A stabiliser's motor is to be carried from its front end, with its body behind the supporting link. This part makes that connection. Take the motor's mounting face as zero.

**Motor:** 27.5 mm across and 23 mm long. Its base is 4 mm thick with four M3 threads through it, in two crossed pairs 19 and 16 mm apart, at 45° to the lead. Seen from the motor's front, the 19 mm pair is the one 45° anticlockwise from the lead. The screws are countersunk M3 × 6 with the small 5 mm head. The outside above the base rotates. The three-wire lead has a plug of 7.6 × 2.5 mm.

**Link:** a ring of 37 mm outside and 28.6 mm bore, its near face at 15 mm. It has three 2.2 mm holes on a 32.8 mm circle, one directly opposite the link's leg. Between them are three recesses, 31.65 mm across and 1.2 mm deep, open to the bore, each 92° long between the centres of its 2 mm end radii. The lead should leave within 15° of the leg.

A hard landing tips the motor with about 730 N mm. Dust and dry weather. Two per stabiliser, 3,000 a year.

Everything here is round about one axis, so I turn a cup from 6061-T6 bar, then notch, drill and tap it. The main diameters come out concentric, which the rotor's small gap needs.

The floor is 2 mm thick and the cup 17 mm high, which puts its rim at the ring. A 27.6 mm pilot, 2 mm high, centres the motor's base. Above it the bore opens to 28.6 mm and leaves 0.55 mm round the rotor.

The wall is 4.2 mm, so the M2 threads in the rim keep 1.1 mm of metal on each side. They are 5 mm deep. Three lips, 1 mm high and 31.6 mm across, centre the ring. They end about 2° short of its recesses' ends, so the three screws set its angle, to 0.35° each way.

Four countersunk holes take the M3 screws from behind. A notch 10.5 mm wide and 5 mm high, 10° from the leg, lets the plug through. The wall also shields the rotor from knocks.

The part in CadQuery (millimetres):

```python
"""Motor cup. z = 0 is its back, 2 mm behind the motor's mounting face, and z runs toward the ring.
Angles count from +x, with the link's leg at 270."""

import math
import cadquery as cq

EDGE_BREAK = 0.3
M2 = 2
M3_CLEAR = 3.2
THREAD_MOUTH = 2.4
CUP_D, CUP_BORE, CUP_H, CUP_FLOOR, CUP_EYE = 37, 28.6, 17, 2, 9.5
RING_PCD, RING_THREAD = 32.8, 5
PILOT_D, PILOT_H = 27.6, 2  # centres the motor's base
LIP_D, LIP_H, LIP_GAP = 31.6, 1, 8.4  # three lips between the ring screws centre the ring
NOTCH_ANGLE, NOTCH_W, NOTCH_IN, NOTCH_H, NOTCH_R = 280, 10.5, 13, 5, 2  # passes the motor's plug
BASE_PAIRS = ((19, 45), (16, 135))  # 2208 motor face: M3 pairs, and their angles from the lead
SINK_D = 5.4


def polar(r, angle):
    return (r * math.cos(math.radians(angle)), r * math.sin(math.radians(angle)))


def base_holes(lead):
    """The motor's four mounting holes, for a lead that leaves at that angle."""
    return [polar(span / 2, lead + angle + turn) for span, angle in BASE_PAIRS for turn in (0, 180)]


RING_ANGLES = [90 + 120 * k for k in range(3)]
RING_HOLES = [polar(RING_PCD / 2, angle) for angle in RING_ANGLES]


def turned(profile):
    """A round piece from its half section (radius, height)."""
    return cq.Workplane("XZ").polyline(profile).close().revolve(360, (0, 0), (0, 1))


def notch():
    """The cup's lead notch: it follows the bore, so that the wall is open over its width, and runs out past the outside."""
    return (
        cq.Workplane("XY")
        .center(CUP_D / 2 - 1, 0)
        .rect(CUP_D / 3, NOTCH_W)
        .extrude(NOTCH_H)
        .rotate((0, 0, 0), (0, 0, 1), NOTCH_ANGLE)
        .cut(cq.Workplane("XY").circle(NOTCH_IN).extrude(NOTCH_H))
        .edges("|Z")
        .fillet(NOTCH_R)
    )


r, c, bore, pilot, lip = CUP_D / 2, EDGE_BREAK, CUP_BORE / 2, PILOT_D / 2, LIP_D / 2
top, seat = CUP_H + LIP_H, CUP_FLOOR + PILOT_H
back = cq.Plane(origin=(0, 0, 0), xDir=(1, 0, 0), normal=(0, 0, -1))  # seen from behind, so y is reversed

cup = turned([(CUP_EYE / 2, 0), (r - c, 0), (r, c), (r, CUP_H - c), (r - c, CUP_H), (lip, CUP_H), (lip, top - c), (lip - c, top),
              (bore + c, top), (bore, top - c), (bore, seat + bore - pilot), (pilot, seat), (pilot, CUP_FLOOR),
              (CUP_EYE / 2, CUP_FLOOR)])
cup = cup.cut(notch())
cup = (
    cup.copyWorkplane(cq.Workplane(back))
    .pushPoints([(x, -y) for x, y in base_holes(NOTCH_ANGLE)])
    .cskHole(M3_CLEAR, SINK_D, 90, depth=CUP_FLOOR)
)
cup = cup.cut(cq.Workplane("XY", origin=(0, 0, CUP_H)).pushPoints(RING_HOLES).circle(LIP_GAP / 2).extrude(LIP_H))
cup = (
    cup.copyWorkplane(cq.Workplane("XY", origin=(0, 0, CUP_H)))
    .pushPoints(RING_HOLES)
    .cskHole(M2, THREAD_MOUTH, 90, depth=RING_THREAD)
)

result = cup
```
